A robot's drive wheel has its motor inside the rim. Design the rim's body. Positions are along the axle from the tyre's middle, outward positive.

- Tubeless tyre for a 7 × 2.5 inch flat-base rim: bead seat 177.8 mm, flanges 64 mm apart and 198 mm in diameter. The outer flange is a separate ring, so that the tyre slides off outward.
- Magnet ring: 155.94 mm outside, from -49 to +27 mm. It needs iron behind it and runs 0.5 mm from the stator.
- End covers seat at -57 and +35 mm, on spigots of 151.95 and 155.95 mm, each with a 1.5 mm O-ring in its corner.
- M5 screws on a 167 mm circle: six at the inner end, evenly spaced; nine at the outer, six of them in line with those and three, 120° apart, midway between; plus an M5 tyre valve there, in another of the midway places.
- 170 N m peak torque, 3 kN bumps.
- The motor's heat leaves through this part.
- Wet and muddy; 360 a year.

The magnets need iron behind them, so I make the barrel itself of S355. An aluminium rim would need a separate iron ring and one more fit in a 0.5 mm air gap.

It is turned from thick tube, 92 mm long. The 156 mm magnet bore and the 152 mm bore at the inner end are cut in one set-up, so magnets and bearing covers share an axis. The step between them stops the magnets at -49 mm. They are bonded: 170 N m is 2.2 kN at the bore, or 0.06 MPa over the joint.

Only the inner flange is part of the barrel, 5 mm thick. Small humps beside the 177.8 mm seats keep the beads in place in a skid turn. Inboard of the flange a 20 mm band stays bare in the wind, to shed heat.

Both bores end in 2.1 mm chamfers for the O-rings. The wall is about 10 mm and takes the M5 threads, 13 mm deep. Air passes from the valve down a 4.2 mm drilling and out through a 3 mm cross hole under the tyre. Zinc plating, with both bores masked up to their chamfers, protects the outside.

The model, in CadQuery:

```python
"""Rim barrel. z runs outward along the axle, and the tyre's middle is at z = 87."""

from math import cos, radians, sin
import cadquery as cq

LEAD_IN = 0.5  # chamfer on the outer edge of the inner end
PITCH = {3: 0.5, 4: 0.7, 5: 0.8, 6: 1, 8: 1.25}  # ISO coarse threads
TRACK = 944
UPRIGHT_X = 385
WHEEL_MIDDLE = TRACK / 2 - UPRIGHT_X
RIM_SEAT, RIM_WIDTH, RIM_FLANGE, FLANGE_THICK = 177.8, 64, 198, 5  # flat-base rim 7 x 2.5 inch, with a ring that comes off
BEAD_WIDTH = 8
RIM_HUMP = 178.8
RIM_WELL = 176
BEAD_IN, BEAD_OUT = WHEEL_MIDDLE - RIM_WIDTH / 2, WHEEL_MIDDLE + RIM_WIDTH / 2
RIM_IN, RIM_OUT, RIM_BORE, RIM_STEP = 30, 122, 156, 152  # the barrel's inner end stands bare in the wind; the magnets stop on its step
RIM_CIRCLE, RIM_SCREWS, RIM_THREAD_DEPTH, VALVE_ANGLE, VALVE_DEPTH = 167, 6, 13, 30, 36
COVER_OWN_SCREWS = 3
RIM_CHAMFER = 2.1
STACK_IN = 38


def ring(diameter, count, start=0):
    return [(diameter / 2 * cos(a), diameter / 2 * sin(a)) for a in (radians(start + k * 360 / count) for k in range(count))]


def turned(profile):
    """Revolves (diameter, z) points about z."""
    return cq.Workplane("XZ").polyline([(d / 2, z) for d, z in profile]).close().revolve(360, (0, 0, 0), (0, 1, 0))


def blind(body, plane, points, diameter, depth):
    return body.cut(cq.Workplane(plane).pushPoints(points).circle(diameter / 2).extrude(-depth))


def tapped(body, plane, points, size, depth):
    """Blind threads, drilled three pitches deeper."""
    body = blind(body, plane, points, size, depth)
    return blind(body, plane, points, size - PITCH[size], depth + 3 * PITCH[size])


RIM_HOLES, COVER_HOLES = ring(RIM_CIRCLE, RIM_SCREWS), ring(RIM_CIRCLE, COVER_OWN_SCREWS, 90)
VALVE_AT = ring(RIM_CIRCLE, 1, VALVE_ANGLE)
OUTER_END = cq.Plane(origin=(0, 0, RIM_OUT), xDir=(1, 0, 0), normal=(0, 0, 1))
INNER_END = cq.Plane(origin=(0, 0, RIM_IN), xDir=(1, 0, 0), normal=(0, 0, -1))
AIR_HOLE = cq.Plane(
    origin=(*ring(RIM_WELL, 1, VALVE_ANGLE)[0], RIM_OUT - VALVE_DEPTH + 4),
    xDir=(0, 0, -1),
    normal=(cos(radians(VALVE_ANGLE)), sin(radians(VALVE_ANGLE)), 0),
)


def barrel_profiles():
    """From the outer end: the tyre's bed up to the flange, and the bore. From the inner end: the bare band."""
    hump = [(RIM_SEAT, BEAD_WIDTH), (RIM_HUMP, BEAD_WIDTH + 2), (RIM_HUMP, BEAD_WIDTH + 3), (RIM_WELL, BEAD_WIDTH + 8)]
    back = BEAD_IN - FLANGE_THICK
    return ([(RIM_WELL, RIM_OUT), (RIM_SEAT, BEAD_OUT), *((d, BEAD_OUT - s) for d, s in hump), *((d, BEAD_IN + s) for d, s in reversed(hump)),
             (RIM_SEAT, BEAD_IN), (RIM_FLANGE - 2, BEAD_IN), (RIM_FLANGE, BEAD_IN - 1)],
            [(RIM_BORE + 2 * RIM_CHAMFER, RIM_OUT), (RIM_BORE, RIM_OUT - RIM_CHAMFER), (RIM_BORE, STACK_IN), (RIM_STEP, STACK_IN)],
            [(RIM_SEAT - 2 * LEAD_IN, RIM_IN), (RIM_SEAT, RIM_IN + LEAD_IN), (RIM_SEAT, back), (RIM_FLANGE - 2, back), (RIM_FLANGE, back + 1)])


bed, bore, band = barrel_profiles()
part = turned([*band, *reversed(bed), *bore, (RIM_STEP, RIM_IN + RIM_CHAMFER), (RIM_STEP + 2 * RIM_CHAMFER, RIM_IN)])
part = tapped(part, OUTER_END, RIM_HOLES + COVER_HOLES + VALVE_AT, 5, RIM_THREAD_DEPTH)
part = tapped(part, INNER_END, RIM_HOLES, 5, RIM_THREAD_DEPTH)
part = blind(part, OUTER_END, VALVE_AT, 4.2, VALVE_DEPTH)
part = blind(part, AIR_HOLE, [(0, 0)], 3, 5)

result = part
```
